Behind a generator's switchgear, the cabinet needs a wall 160 mm back from its front and, at a height of 685 mm, the floor of a box that reaches back to 563 mm, over the alternator. Measured from the cabinet's left side, front and base, the alternator's terminal saddle comes up through that floor at 44 to 399 mm across and 408 to 544 mm back, and can move 5 mm across the cabinet and 9 mm back and forth; the alternator's flat top lies at 671 mm and can rise by 3. The side walls stand 644 mm apart, and a beam 130 mm high runs under the left corner as far as 172 mm, with a 6.4 mm foot beyond; 300 a year, indoors.

Wall and floor can be one sheet with a single bend, which leaves no seam where cabinet and box meet and makes both stiff. It is 1.9 mm DC01, cut by laser, folded and powder coated, and as wide as the room between the side walls.

The floor's underside at 685 mm clears the alternator by 14 mm, or 11 when it rises. The opening for the saddle leaves 8 mm at each side and 12 mm in front, a little more than the saddle's travel of 5 and 9. It runs out through the floor's rear edge, so the cabinet's floor is a fork round the saddle, and the box's cover closes it behind.

At the lower left the wall is cut away to 184 mm across and 136 mm up, which clears the beam by 12 and 6 mm. The rest of its lower edge is 8 mm above the base and passes over the beam's foot.

CAD program (CadQuery, mm):

```python
"""Cabinet back. Back wall and the link box's floor, which is open round the alternator's terminals."""

import cadquery as cq

BEND_R = {0.25: 0.3, 1.52: 2, 1.9: 2, 2.66: 3, 3.04: 4, 4.76: 6, 6.35: 8, 9.53: 12}  # inside bend radius for each gauge
BEARER_L = 996
BEARER_H = 130
ENGINE_X = 590
HOUSING_END = 955
SADDLE_X = (335, 690)
SADDLE_Y = (-90, 46)
CABINET_X = 1836
CABINET_W = 648
CABINET_D = 160
PANEL_T = 1.9
LINK_FLOOR = 685
LINK_END = 563
SADDLE_GAP = (8, 12)

shift, (along, across) = ENGINE_X + HOUSING_END - CABINET_X, SADDLE_GAP
inner = BEND_R[PANEL_T]

# Section of folded sheet
back = (
    cq.Workplane("YZ", origin=(PANEL_T, 0, 0))
    .moveTo(CABINET_D, 8)
    .lineTo(CABINET_D, LINK_FLOOR - inner)
    .tangentArcPoint((CABINET_D + inner, LINK_FLOOR), relative=False)
    .lineTo(LINK_END - 2, LINK_FLOOR)
    .lineTo(LINK_END - 2, LINK_FLOOR + PANEL_T)
    .lineTo(CABINET_D + inner, LINK_FLOOR + PANEL_T)
    .tangentArcPoint((CABINET_D - PANEL_T, LINK_FLOOR - inner), relative=False)
    .lineTo(CABINET_D - PANEL_T, 8)
    .close()
    .extrude(CABINET_W - 2 * PANEL_T)
)

bearer_notch = cq.Workplane(origin=(0, CABINET_D - PANEL_T, 0)).box(184, PANEL_T, BEARER_H + 6, centered=False)

x0, x1 = SADDLE_X[0] + shift - along, SADDLE_X[1] + shift + along
y0, y1 = SADDLE_Y[0] + BEARER_L / 2 - across, LINK_END + 10
terminal_opening = (
    cq.Workplane(origin=(x0, y0, LINK_FLOOR))
    .box(x1 - x0, y1 - y0, PANEL_T, centered=False)
    .edges("|Z")
    .fillet(6)
)

result = back.cut(bearer_notch).cut(terminal_opening)
```
